Please design the 486 mm long body of the robot's cross axis. x is from the centreline, y from the motor end, z from the mounting face.

- **Back plate:** M5 threads at x ±14, y 49, 129, 369, 449; 3 mm dowels at x 0, y 49 and 449.
- **Guides:** two rails 12 mm wide, 470 long, at x ±29, seated at z 10; M3 every 25 mm. Their blocks reach x ±42.5.
- **Ball screw:** axis at z 39.
- **End plates:** M3 at (x ±43, z 4.5) and (±46, 38); dowels at (±29, 5).
- **Carriage:** passes over the sides at z 43.
- **Switches:** on the face x +50, z 15, adjustable around y 75 and 421, M3.
- **Cable chain:** on the face x −50; M4 at y 4 and 14, z 23.

The slide puts 13 N m of tilt on the rails, and screw thrust peaks at 1,200 N. 200 a year.

The section is the same along the whole length, and 200 bodies use 97 m of it a year. I extrude it in 6063-T6 and saw it to 486 mm. Milling it from solid would waste about 70 % of the bar.

It is an open trough, 100 mm wide and 42 high, 1 mm below the passing carriage. The main walls are 5 mm thick. On the switch side the wall thickens to 6.5 mm round a T-slot for M3 square nuts, so switches slide to any position.

An extruded face is not flat enough for rails. The two pads come 11 mm high and are milled to 10 mm. The cut stops at the rail's inner edge and leaves a 1 mm shoulder to push the rail against. M3 threads run through the full 10 mm.

The floor is 7 mm thick. The M5 heads sink 3 mm into it and keep 4 mm of metal beneath them. Dowel holes at both ends locate the screw's bearing plates.

CAD program (CadQuery, mm):

```python
"""Y body."""

import math
import cadquery as cq

PITCH = {3: 0.5, 4: 0.7, 5: 0.8, 8: 1}
CLEARANCE = {3: 3.4, 4: 4.5, 5: 5.5}
COUNTERBORE = {3: 6, 4: 7.5, 5: 9.5}
LEAD_IN, DRILL_ANGLE, REAM_STOCK = 0.4, 118, 0.1
DOWEL_D = 3
DOWEL_DEPTH = 5.5
DOWEL_SLIP = 0.03
DOWEL_PRESS = 0.02


def drill_tip(r):
    return r / math.tan(math.radians(DRILL_ANGLE / 2))


def turned(profile):
    """A cutter along +y from its outline as (radius, depth)."""
    return cq.Workplane("XY").polyline(profile).close().revolve(360, (0, 0), (0, 1))


def tapped(m, depth):
    r, pilot_r, pilot_depth = m / 2, (m - PITCH[m]) / 2, depth + 3 * PITCH[m]
    return turned([(0, 0), (r, 0), (r, depth), (pilot_r, depth), (pilot_r, pilot_depth),
                   (0, pilot_depth + drill_tip(pilot_r))])


def jig_dowelled():
    """In the end of a long profile: reamed to the bottom, so no pilot hole runs on."""
    r, pilot_r = (DOWEL_D - DOWEL_PRESS) / 2, (DOWEL_D - REAM_STOCK) / 2
    return turned([(0, 0), (r + LEAD_IN, 0), (r, LEAD_IN), (r, DOWEL_DEPTH), (pilot_r, DOWEL_DEPTH),
                   (0, DOWEL_DEPTH + drill_tip(pilot_r))])


def pair(half, middle=0):
    return (middle - half, middle + half)


def symmetric(half):
    return [*half, *[(-x, z) for x, z in reversed(half)]]


GUIDE_W, GUIDE_PITCH, GUIDE_COUNT = 12, 25, 19  # MGN12
SLOT_MOUTH = 3.4
SLOT_LIP = 1.5
SLOT_W = 5.9
SLOT_DEPTH = 4.5


def t_slot(mouth=SLOT_MOUTH, lip=SLOT_LIP, width=SLOT_W, depth=SLOT_DEPTH):
    """A T-slot's outline as (along the face, into the metal)."""
    return symmetric([(-mouth / 2, 0), (-mouth / 2, lip), (-width / 2, lip), (-width / 2, depth)])


SEAT_STOCK = 1
PLATE_Y = 375
Y_START = -249
Y_BODY_L = 486
Y_HALF = 50
Y_WALL = 42
Y_RAIL_X = 29
Y_SEAT = 10
Y_FLOOR = 7
Y_PAD = (20.5, 37)
Y_SLOT_Z = 15  # the switches slide in a T-slot in the +x side
Y_WALL_TOP = [(Y_HALF, Y_WALL - 1.5), (Y_HALF - 1.5, Y_WALL), (43.2, Y_WALL), (43.2, 34.5), (45, 32)]
Y_RAIL_PAD = [(Y_PAD[1] + 1, 9), (Y_PAD[1], Y_SEAT + SEAT_STOCK), (Y_PAD[0], Y_SEAT + SEAT_STOCK), (Y_PAD[0], Y_FLOOR)]
Y_SECTION = [(Y_HALF, 0), *[(Y_HALF - b, Y_SLOT_Z + a) for a, b in t_slot()], *Y_WALL_TOP, (45, 22), (43.5, 20), (43.5, 9), *Y_RAIL_PAD,
             *[(-x, z) for x, z in reversed([(Y_HALF, 0), *Y_WALL_TOP, (45, 9), *Y_RAIL_PAD])]]
Y_PORTS, Y_DOWELS = symmetric([(43, 4.5), (46, 38)]), [(x, 5) for x in pair(Y_RAIL_X)]
Y_MOUNTS = (pair(14), tuple(x - Y_START for x in sorted(pair(120) + pair(200))))
Y_MOUNT_DOWELS = Y_MOUNTS[1][::3]
FIXED_HOLES = (-18, -28)
Y_CHAIN_START = (-217, 352)

body = cq.Workplane("XZ", origin=(0, Y_BODY_L, 0)).polyline(Y_SECTION).close().extrude(Y_BODY_L)

# rail seats
seat_from, seat_to = Y_RAIL_X - GUIDE_W / 2, Y_PAD[1] + 1
body = body.cut(
    cq.Workplane("XY", origin=(0, Y_BODY_L / 2, Y_SEAT))
    .pushPoints([(x, 0) for x in pair((seat_from + seat_to) / 2)])
    .rect(seat_to - seat_from, Y_BODY_L)
    .extrude(SEAT_STOCK)
)

# rails
body = (
    body.copyWorkplane(cq.Workplane("XY", origin=(0, Y_BODY_L / 2, Y_SEAT)))
    .rarray(2 * Y_RAIL_X, GUIDE_PITCH, 2, GUIDE_COUNT)
    .hole(3, Y_SEAT)
)

# mounting dowels, with their lead-ins underneath
slip_d = DOWEL_D + DOWEL_SLIP
body = (
    body.copyWorkplane(cq.Workplane("YX"))
    .pushPoints([(y, 0) for y in Y_MOUNT_DOWELS])
    .cskHole(slip_d, slip_d + 2 * LEAD_IN, 90, Y_FLOOR)
)

# mounting
body = (
    body.copyWorkplane(cq.Workplane("XY", origin=(0, 0, Y_FLOOR)))
    .pushPoints([(x, y) for x in Y_MOUNTS[0] for y in Y_MOUNTS[1]])
    .cboreHole(CLEARANCE[5], COUNTERBORE[5], 3, Y_FLOOR)
)

# chain
body = (
    body.copyWorkplane(cq.Workplane("ZY", origin=(-Y_HALF, 0, 0)))
    .pushPoints([(PLATE_Y - Y_CHAIN_START[1], Y_CHAIN_START[0] - Y_START + y) for y in FIXED_HOLES])
    .hole(4, 5)
)

# head and tail ends
for cutter, points in ((tapped(3, 8.5), Y_PORTS), (jig_dowelled(), Y_DOWELS)):
    for x, z in points:
        head = cutter.translate((x, 0, z))
        tail = head.mirror("XZ", (0, Y_BODY_L / 2, 0))
        body = body.cut(head).cut(tail)

result = body
```
